Under a battery cart, two live copper shoes (24 V, 40 A) slide up and down to meet charging plates in the floor. This part guides them and insulates them from the steel bracket above; 250 a year. Take the centre of the bracket's underside as zero. The bracket has M5 nuts at x = ±45, y = ±25. Each shoe is 30 wide and 90 long, centred at x = ±95, and hangs on two shoulder screws, 8 mm by 50 long, at y = ±28. The screw heads rest on this part, level with the bracket's underside, and the shoe's back is 50 mm below that when down. It lifts 10. Springs of 11 mm outside diameter round the screws must be 22 long with the shoe down, and press each shoe with up to 47 N. A cable lug, 12 × 24, stands on the middle of each shoe with its cable rising from it. The rear wheels' axle bolts leave a space 258 mm wide.

Phenolic laminate insulates, stays stiff and can be milled and reamed, so one block does the whole job without bushes or a mould. It is 220 × 80 mm. Its height is the screw's 50 mm less the 10 mm of lift, so 40 mm, and the block itself stops the shoe at both ends of its travel.

The four guide holes are reamed to 8.1 mm for 0.1 mm of play. From below, each opens into a spring pocket 12 mm across and 12 deep, which with the 10 mm gap makes the spring's 22 mm. That leaves 28 mm of guide, three and a half diameters, against tilting when a shoe runs up on a plate.

A window of 18 × 32 over each shoe lets the lug and cable rise with it. Four 5.5 mm holes take the screws to the bracket.

The part in FreeCAD (millimetres):

```python
"""Charge block. Here z = 0 is its lower face; the bracket's underside, the brief's zero, is at z = 40."""

import FreeCAD as App
import Part
from FreeCAD import Vector

CLEAR = {3: 3.4, 4: 4.5, 5: 5.5, 6: 6.6, 8: 9, 10: 11, 12: 12.5}
SHOE_X = 95
SHOE_TRAVEL = 10
SHOE_GUIDE_Y, SHOE_GUIDE, SHOE_GUIDE_PLAY = (-28, 28), (8, 50), 0.1  # shoulder screws, ISO 7379
SHOE_SPRING_POCKET = (12, 12)
LUG_WINDOW = (32, 18)
CHARGE_BLOCK = (220, 80, SHOE_GUIDE[1] - SHOE_TRAVEL)
SHOE_GUIDES = [(x, y) for x in (-SHOE_X, SHOE_X) for y in SHOE_GUIDE_Y]
BLOCK_SCREWS = [(x, y) for x in (-45, 45) for y in (-25, 25)]


def slot(x, length, width, height):
    """A slot along y, centred on y = 0, standing on z = 0."""
    r = width / 2
    y = length / 2 - r
    wire = Part.Wire([
        Part.LineSegment(Vector(x + r, -y, 0), Vector(x + r, y, 0)).toShape(),
        Part.Arc(Vector(x + r, y, 0), Vector(x, y + r, 0), Vector(x - r, y, 0)).toShape(),
        Part.LineSegment(Vector(x - r, y, 0), Vector(x - r, -y, 0)).toShape(),
        Part.Arc(Vector(x - r, -y, 0), Vector(x, -y - r, 0), Vector(x + r, -y, 0)).toShape(),
    ])
    return Part.Face(wire).extrude(Vector(0, 0, height))


def holes(spots, diameter, depth):
    """Cylinders standing on z = 0."""
    return [Part.makeCylinder(diameter / 2, depth, Vector(x, y, 0)) for x, y in spots]


length, width, height = CHARGE_BLOCK
pocket, depth = SHOE_SPRING_POCKET

part = Part.makeBox(length, width, height, Vector(-length / 2, -width / 2, 0))
part = part.makeFillet(6, [e for e in part.Edges if e.BoundBox.ZLength > height / 2])
part = part.cut([slot(x, *LUG_WINDOW, height) for x in (-SHOE_X, SHOE_X)])
part = part.cut(holes(SHOE_GUIDES, SHOE_GUIDE[0] + SHOE_GUIDE_PLAY, height))
part = part.cut(holes(SHOE_GUIDES, pocket, depth))
part = part.cut(holes(BLOCK_SCREWS, CLEAR[5], height))

result = part
Part.show(result)
```
